Four of these carry an indoor pet appliance, at 160,000 a year, and each bears up to 200 N on a weighing cell in its lower end. Measure from the centre of the joint on the appliance's level underside, 112.5 mm above the floor. A tapered spigot hangs there, 52.5 mm across at the top, 45 mm at its end and 35 mm long. The end takes a 4.2 mm screw 2.4 mm outward of centre. A key 5.4 mm wide hangs 2.7 mm down at the spigot's inner side. The leg leans outward by 4°. The cell is a disc 28 mm across and 2 mm thick, set square to the leg. A rubber foot 28.9 mm across is pressed in below it and stands 3 mm proud. The cell's plug, under 4 x 7 mm, must pass up into the appliance 7.3 mm inward of the screw. Floors get wet.

A solid leg 58 mm across would sink and cool slowly, so this one is a hollow ABS moulding with 2.5 mm walls, which thin to 1.9 mm in the round at the lower end. It tapers 1.1° and is drawn along its own axis.

Its hollow opens upward and slips over the spigot. From below, a well 22 to 23.5 mm wide runs up to a 3 mm floor that meets the spigot's end. The well gives the screwdriver its way in and the cell's lead its way out, through a 4 x 7 mm slot beside the 4.8 mm screw hole. Floor and top edge are cut level, not square to the leg, so that both bear flat while the leg leans 4°.

The lower end has a seat 28.3 mm across and 7 mm deep from the leg's nominal end, or 6.6 mm from its rounded edge. It takes the cell and grips the slightly larger rubber foot. A 6 mm notch in the top edge fits the key and sets the direction of lean. A 9 mm hole low on the inner side, formed by a side core, vents the hollow.

The model, in CadQuery:

```python
"""Leg."""

import math
import cadquery as cq

WALL = 3  # the well's floor
PANEL = 2.5  # the leg's walls
PANEL_R = PANEL / 2
DRAFT = 0.7
PLAY = 0.3
BIG_CLEAR = 4.8
LEG_Z = 112.5
LEG_D = 58
LEG_TAPER = 1.1
LEG_SPLAY = 4
LEG_ROUND = 16.5
LEG_HOLE_D, LEG_HOLE_DOWN = 9, 88
SPIGOT_L = 35
LEG_WELL = (22, 23.5)
LEG_KEY = (6, 3)
CELL_D = 28
CELL_SEAT = 7
LEAD_SLOT = (4, 7)
LEAD_AT = 7.3
FOOT_H = 3
FOOT_CROWN = 80


def cos(degrees):
    return math.cos(math.radians(degrees))


def tan(degrees):
    return math.tan(math.radians(degrees))


LEG_L = (LEG_Z - FOOT_CROWN) / cos(LEG_SPLAY) + FOOT_CROWN - FOOT_H


def taper(d, z0, z1, draft=DRAFT):
    """A round boss or pin, d across at z0, that widens by draft a side on its way to z1."""
    ends = [(z0, d / 2), (z1, d / 2 + abs(z1 - z0) * tan(draft))]
    (low, r_low), (high, r_high) = sorted(ends)
    return (
        cq.Workplane("XZ")
        .polyline([(0, low), (r_low, low), (r_high, high), (0, high)])
        .close()
        .revolve(360, (0, 0, 0), (0, 1, 0))
    )


def beyond(z=0):
    """All that lies above z in the splayed leg's level frame."""
    return (
        cq.Workplane("XY")
        .box(200, 200, 100, centered=(True, True, False))
        .translate((0, 0, z))
        .rotate((0, 0, 0), (0, 1, 0), LEG_SPLAY)
    )


def leg_body(inset):
    """The leg as a full solid with its screw well and the load cell's seat, up its own axis; with an inset, the room inside it."""
    body = (
        taper(LEG_D - 2 * inset + 2 * 5 * tan(LEG_TAPER), 5, inset - LEG_L, -LEG_TAPER)
        .faces("<Z")
        .edges()
        .fillet(LEG_ROUND - inset - (1.5 if inset else 0))
    )
    well_draft = math.degrees(math.atan((LEG_WELL[1] - LEG_WELL[0]) / 2 / (LEG_L - SPIGOT_L)))
    well = (
        taper(LEG_WELL[1] + 2 * inset, -LEG_L, 0, -well_draft)
        .cut(beyond(-SPIGOT_L - WALL + inset * WALL / PANEL))
        .faces(">Z")
        .edges()
        .fillet(PANEL_R + inset)
        .union(taper(CELL_D + PLAY + 2 * inset, CELL_SEAT + inset - LEG_L, -LEG_L - 1))
    )
    body = body.cut(well)
    if inset:  # round the cell's seat
        seat = cq.selectors.BoxSelector((-1, -1, -LEG_L), (1, 1, CELL_SEAT + inset + 1 - LEG_L))
        body = body.edges(seat).fillet(PANEL_R - 0.15)
    return body


leg = leg_body(0).cut(beyond()).cut(leg_body(PANEL))

screw_hole = cq.Workplane("XY", origin=(0, 0, -SPIGOT_L - 8)).circle(BIG_CLEAR / 2).extrude(13)

# for the load cell's plug
lead_slot = (
    cq.Workplane("XY", origin=(-LEAD_AT, 0, -SPIGOT_L - 8))
    .rect(*LEAD_SLOT)
    .extrude(13)
    .edges("|Z")
    .fillet(1.5)
)

key_h = LEG_KEY[1] + 2
key_grow = 2 * key_h * tan(DRAFT)
key = (
    cq.Workplane("XY", origin=(-LEG_D / 2, 0, LEG_D / 2 * tan(LEG_SPLAY) - LEG_KEY[1]))
    .rect(10, LEG_KEY[0])
    .workplane(offset=key_h)
    .rect(10 + key_grow, LEG_KEY[0] + key_grow)
    .loft(ruled=True)
)

# vents the hollow leg
vent = (
    cq.Workplane("YZ", origin=(-LEG_D, 0, -LEG_HOLE_DOWN))
    .circle(LEG_HOLE_D / 2)
    .extrude(LEG_D - 18)
)

result = leg.cut(screw_hole).cut(lead_slot).cut(key).cut(vent)
```
